This is the left member of a cargo drone's welded centre ring. Datum: its mid-length, + toward the nose.

- Its axis meets the ring's 65 mm end tubes squarely at ±395 mm. A 65 mm arm stub leaves each corner at 128.8° to it.
- Clamps and brackets fit a 65 mm outside diameter.
- Cable openings on top: 56 × 28 mm at ±163 under the battery sockets, 72 × 28 mm at +275 into the nose bay.
- Leads must be drawn by hand from both sides of each socket, 65 mm from its middle, on the ring's inner side. Standard plugs close 16 mm holes.
- Upright M6 bolts pass through at ±327. M4 screws enter the top at +233 and +368.
- Bending in flight: 0.93 kN·m. The joined frame isn't heat-treated.
- Used outdoors; 60 a year.

Bending decides the wall. The frame is welded and left so, which means 6061-T6 counts as 115 MPa near a seam. A plain 65 × 5 tube would see 71 MPa, but the 28 mm wide slots remove its top fibres and raise that to about 113 MPa. A 4 mm wall would go well past the limit.

The tube is sawn, then each end is cut to a point: 45° on the inside for the end tube and 64.4° on the outside for the arm stub. Each cut halves the angle between two tubes, so three members meet at one corner with even seams.

All cable slots lie on top and go through that wall only. The four 16 mm ports sit 40° round from the top toward the inside, clear of the battery sockets. The rack bolts get 6.6 mm holes through both walls; the tray's M4 screws thread into the top wall.

The part in build123d (millimetres):

```python
"""Left side tube."""

from math import atan2, degrees, radians, tan
from build123d import *

RING_X = 250
RING_Y = 395
MOTOR_XY = 990
ARM_ANGLE = degrees(atan2(MOTOR_XY - RING_Y, MOTOR_XY - RING_X))
CLEAR = {3: 3.4, 4: 4.5, 5: 5.5, 6: 6.6, 8: 9}
TUBE_D = 65
TUBE_R = TUBE_D / 2
SIDE_WALL = 5
MITRE_RING = 45
MITRE_SIDE = (90 + ARM_ANGLE) / 2
HARNESS_SLOT = (72, 28)
HARNESS_SIDE_Y = -275
LEAD_SLOT = (56, 28)  # cable way under each battery socket
PORT_D, PORT_AT, PORT_LEAN = 16, 65, 40  # plugged ports each side of a socket, through which its leads are drawn
PACK_Y = 163
RACK_Y = 320
RACK_T = 14
TRAY_SIDE_Y = (-368, -233)
DOWN = (0, 0, -1)
ON_BASE = (Align.CENTER, Align.CENTER, Align.MIN)
CUT, KEEP = Mode.SUBTRACT, Mode.INTERSECT


def outline(corners, mode=Mode.ADD):
    """A polygon in the open sketch; a third number rounds that corner."""
    with BuildSketch() as sketch:
        Polygon(*[c[:2] for c in corners], align=None)
        for x, y, radius in [c for c in corners if len(c) == 3]:
            fillet(sketch.vertices().sort_by_distance((x, y, 0))[0], radius)
    add(sketch.sketch, mode=mode)


def bore(d, depth, points, way=DOWN, lead=0):
    """Round holes in the open part, with a lead-in chamfer if asked for."""
    with Locations(*[Plane(p, z_dir=way) for p in points]):
        Cylinder(d / 2, depth, align=ON_BASE, mode=CUT)
        if lead:
            Cone(d / 2 + lead, d / 2, lead, align=ON_BASE, mode=CUT)


def both(half):
    return -half, half


def tube(d, wall, start, end, plane=Plane.YZ):
    with BuildSketch(plane.offset(start)) as section:
        Circle(d / 2)
        Circle(d / 2 - wall, mode=CUT)
    extrude(section.sketch, end - start)


def ring_tube(length, wall, outer_mitre):
    """A tube of the ring along x, pointed at both ends; +y is the outside of the ring."""
    half, out = length / 2, TUBE_R + 1
    inner, outer = half - out / tan(radians(MITRE_RING)), half - out / tan(radians(outer_mitre))
    tube(TUBE_D, wall, -half, half)
    with BuildSketch() as plan:
        outline([(half, 0), (outer, out), (-outer, out), (-half, 0), (-inner, -out), (inner, -out)])
    extrude(plan.sketch, out, both=True, mode=KEEP)


def top_slots(size, places):
    with BuildSketch() as slots:
        with Locations(*[(x, 0) for x in places]):
            SlotOverall(*size)
    extrude(slots.sketch, TUBE_R, mode=CUT)


RACK_BOLT_Y = RACK_Y + RACK_T / 2


def round_tube(x, lean):
    """The place on a ring tube that lies so many degrees from its top toward +y; z points out."""
    return Pos(x, 0, 0) * Rot(-lean, 0, 0) * Pos(0, 0, TUBE_R)


def wall_holes(d, places):
    for place in places:
        bore(d, TUBE_R, [place.position], -Plane(place).z_dir)


PORTS = [round_tube(y + s, -PORT_LEAN) for y in both(PACK_Y) for s in both(PORT_AT)]
nose = 1

with BuildPart() as piece:
    ring_tube(2 * RING_Y, SIDE_WALL, MITRE_SIDE)
    top_slots(LEAD_SLOT, both(PACK_Y))
    top_slots(HARNESS_SLOT, [-nose * HARNESS_SIDE_Y])
    wall_holes(PORT_D, PORTS)
    bore(CLEAR[6], TUBE_D, [(x, 0, TUBE_R) for x in both(RACK_BOLT_Y)])
    bore(4, TUBE_R, [(-nose * y, 0, TUBE_R) for y in TRAY_SIDE_Y])

result = piece.part
```
